Each of our four ducted fans has a blunt hub ring that needs a streamlined end behind it. That makes 120 a year.

All sizes are from the point where the fan axis crosses the pivot, measured toward the exit. The ring is 96 mm outside and 90.3 inside, and ends at 32 mm. The duct's exit is at 86, with a radius of 132. Two 3.3 mm screw holes pass the ring on opposite sides, square to the pivot. They start at radius 50, 28.5 down, and their heads slant 40° toward the exit. A 6 mm sensor cable crosses the ring along the pivot, 26 down, on one side.

The stream reaches about 61 m/s, or 2.3 kPa. When parked, the fan points up and the lowest crossing point is 466 mm above ground; keep 150 mm clear for grass. Rain will get in. The cone must come off to reach the motor's screws.

The pressure is low and the shape is hollow with a closed end, so I print it in PA12 powder with a 1.1 mm wall.

The outside continues the ring at 96 mm down to 90 mm from the pivot. The exit at 86 therefore keeps its full, even annulus. From there it closes over 189 mm to a point at 279, so the stream can close behind the hub gradually. That leaves 187 mm to the ground.

A spigot 10 mm long and 89.8 across enters the ring with 0.25 mm a side and centres the cone. Two bosses inside it take 2.9 mm tapping screws in 2.3 mm pilots. With their slant, a driver reaches them through the duct's exit.

The cable crosses at the spigot's height, so I notch it 14 mm wide. There is a notch on both sides, so the cone fits either way round. A 4 mm hole in the tip drains it when parked.

CAD program (build123d, mm):

```python
"""Tail cone."""

from build123d import *

X, Y, Z = Vector(1, 0, 0), Vector(0, 1, 0), Vector(0, 0, 1)
SIDES = (1, -1)  # right, left
EXIT = -86
CONE_TIP = -279
HUB_D = 96
CONE_SCREW = (50, -28.5, 40)  # radius, height, and slant down toward the duct's exit
CONE = [(48, -32), (48, -90), (45.5, -145), (38, -195), (25, -240), (10, -272), (0, CONE_TIP)]  # radius, height
SEAT_D = 90


def frame(at, z, x=None):
    return Plane(at, z_dir=z, x_dir=x).location if x is not None else Plane(at, z_dir=z).location


FAR = 2000


def block(x=(-FAR, FAR), y=(-FAR, FAR), z=(-FAR, FAR)):
    (x0, x1), (y0, y1), (z0, z1) = sorted(x), sorted(y), sorted(z)
    return Solid.make_box(x1 - x0, y1 - y0, z1 - z0, Plane((x0, y0, z0)))


def rod(at, way, d, length):
    return Solid.make_cylinder(d / 2, length, Plane(at, z_dir=way))


def spun(*runs):
    """A face in the x-z plane from runs of (radius, height): a spline through each run, lines between them."""
    runs = [[Vector(r, 0, z) for r, z in run] for run in runs]
    edges = [Edge.make_spline(run) if len(run) > 2 else Edge.make_line(*run) for run in runs if len(run) > 1]
    return Face(Wire(edges + [Edge.make_line(a[-1], b[0]) for a, b in zip(runs, runs[1:] + runs[:1]) if (a[-1] - b[0]).length > 1e-6]))


def beside_run(run, by):
    """The same run of (radius, height), top first, lying so much farther out."""
    curve = Edge.make_spline(run) if len(run) > 2 else Edge.make_line(*run)
    return [tuple(Vector(p) + Z.cross(curve.tangent_at(Vector(p))) * by)[:2] for p in run]


RING_FOOT, CONE_SPIGOT = CONE[0][1], 10
CONE_SEATS = [Rot(0, 0, k * 90) * frame((CONE_SCREW[0], 0, CONE_SCREW[1]), X.rotate(Axis.Y, CONE_SCREW[2]), Y) for k in SIDES]

wall, spigot = 1.1, SEAT_D / 2 - 0.1
inside = [(CONE[0][0] - wall, RING_FOOT - 8), *beside_run(CONE, -wall)[1:-1], (0, CONE_TIP + 2)]
with BuildPart() as cone:
    revolve(spun([(spigot - 1.6, RING_FOOT + CONE_SPIGOT)], [(spigot - 0.6, RING_FOOT + CONE_SPIGOT)], [(spigot, RING_FOOT + CONE_SPIGOT - 1)],
                 [(spigot, RING_FOOT)], CONE,
                 inside[::-1], [(spigot - 1.6, RING_FOOT - 3)]), Axis.Z)
    add([seat * rod((0, 0, -3), -Z, 7, 11) & rod((0, 0, EXIT), Z, 2 * spigot - 0.4, FAR) for seat in CONE_SEATS])
    add([seat * rod((0, 0, 0), -Z, 2.3, 15) for seat in CONE_SEATS], mode=Mode.SUBTRACT)
    add([block((k * 30, k * HUB_D), (-7, 7), (RING_FOOT + 0.5, 0)) for k in SIDES], mode=Mode.SUBTRACT)  # way for the sensor cable
    add(rod((0, 0, CONE_TIP - 1), Z, 4, 10), mode=Mode.SUBTRACT)  # drain

result = cone.part
```
